Eight posts hold a stack of resistor banks away from the earthed frame of an outdoor cabinet: four below, four above.

- Each post keeps 65 mm between the stack's end plate and the frame. Both faces are flat and take an M8 bolt on the post's axis.
- The threads are in two brass inserts, flush with the ends: hexagons 14 mm across flats and 25 mm long, each with a groove 11 mm in diameter and 3 wide, which begins 14 mm from the post's end face.
- The whole insulation must stand 60 kV impulse, which asks 90 mm of air. The stack's own insulators give 28 mm of this.
- The stack weighs 120 kg and stands on the four lower posts.
- Dew and dust settle on the posts. Outside it is -40 to +40 °C; after a fault the air inside may pass 120 °C for some minutes.
- Yearly need: 1,600.

BMC, a glass-filled polyester, insulates, keeps its shape in hot air and can be moulded straight round the inserts. At 1,600 a year a mould is worth having. A weighed charge is pressed in it while two slides hold the inserts.

The 65 mm of height and the 28 mm elsewhere make 93 mm of air, against 90 asked. Between the inserts 65 - 2 x 25 = 15 mm of solid BMC remains. Even if it took the whole 60 kV, that would be 4 kV/mm.

Dew and dust make the surface the weaker path. Three ribs, 48 mm across on a 34 mm body, lengthen it from 65 to about 84 mm. Their flanks slope from about 14 mm wide at the foot to a rounded crest, so they leave the mould easily; it parts in a plane through the axis.

Weight hardly matters: 1,200 N on four posts is 300 N each, or 0.4 MPa on the 740 mm² of BMC round an insert. The end faces are 36 mm across.

The model, in FreeCAD:

```python
"""Post insulator."""

import math

import FreeCAD as App
import Part
from FreeCAD import Vector

POST_H, POST_FACE, POST_ROOT, POST_RIB, POST_RIB_PITCH = 65, 36, 34, 48, 18
POST_RIB_FOOT, POST_RIB_CREST, POST_R = 14, 3, 2
INSERT_AF, INSERT_L, INSERT_THREAD, INSERT_GROOVE = 14, 25, 14, (11, 3)  # the groove's diameter and width


def ring(bore, d, length):
    return Part.makeCylinder(d / 2, length).cut(Part.makeCylinder(bore / 2, length))


def insert_blank():
    """Hexagon against turning, groove against pulling out."""
    r = INSERT_AF / 2 / math.cos(math.radians(30))
    corners = [Vector(r * math.cos(math.radians(a)), r * math.sin(math.radians(a)), 0) for a in range(0, 360, 60)]
    blank = Part.Face(Part.makePolygon(corners + corners[:1])).extrude(Vector(0, 0, INSERT_L))
    groove = ring(INSERT_GROOVE[0], 2 * INSERT_AF, INSERT_GROOVE[1])
    return blank.cut(groove.translated(Vector(0, 0, INSERT_THREAD)))


def rounded_corner(before, corner, after, radius):
    """Arc that rounds the corner between two straight lines."""
    u = (before - corner).normalize()
    v = (after - corner).normalize()
    half = u.getAngle(v) / 2
    setback = radius / math.tan(half)
    middle = corner + (u + v).normalize() * (radius / math.sin(half) - radius)
    return Part.Arc(corner + u * setback, middle, corner + v * setback).toShape()


ribs = [POST_H / 2 + k * POST_RIB_PITCH for k in (-1, 0, 1)]
rib = [(POST_ROOT, -POST_RIB_FOOT), (POST_RIB, -POST_RIB_CREST), (POST_RIB, POST_RIB_CREST), (POST_ROOT, POST_RIB_FOOT)]
flank = [Vector(d / 2, 0, z + width / 2) for z in ribs for d, width in rib]

bottom, top = Vector(POST_FACE / 2, 0, 0), Vector(POST_FACE / 2, 0, POST_H)
outline = [bottom] + flank + [top]
edges = [Part.makeLine(Vector(0, 0, 0), bottom)]
start = bottom
for before, corner, after in zip(outline, outline[1:], outline[2:]):
    arc = rounded_corner(before, corner, after, POST_R)
    arc_start, arc_end = arc.valueAt(arc.FirstParameter), arc.valueAt(arc.LastParameter)
    edges += [Part.makeLine(start, arc_start), arc]
    start = arc_end
edges += [
    Part.makeLine(start, top),
    Part.makeLine(top, Vector(0, 0, POST_H)),
    Part.makeLine(Vector(0, 0, POST_H), Vector(0, 0, 0)),
]
profile = Part.Face(Part.Wire(edges))
post = profile.revolve(Vector(0, 0, 0), Vector(0, 0, 1), 360)

upside_down = App.Placement(Vector(0, 0, POST_H), App.Rotation(Vector(1, 0, 0), 180))
for placement in (App.Placement(), upside_down):
    post = post.cut(insert_blank().transformed(placement.toMatrix()))

result = post
Part.show(result)
```
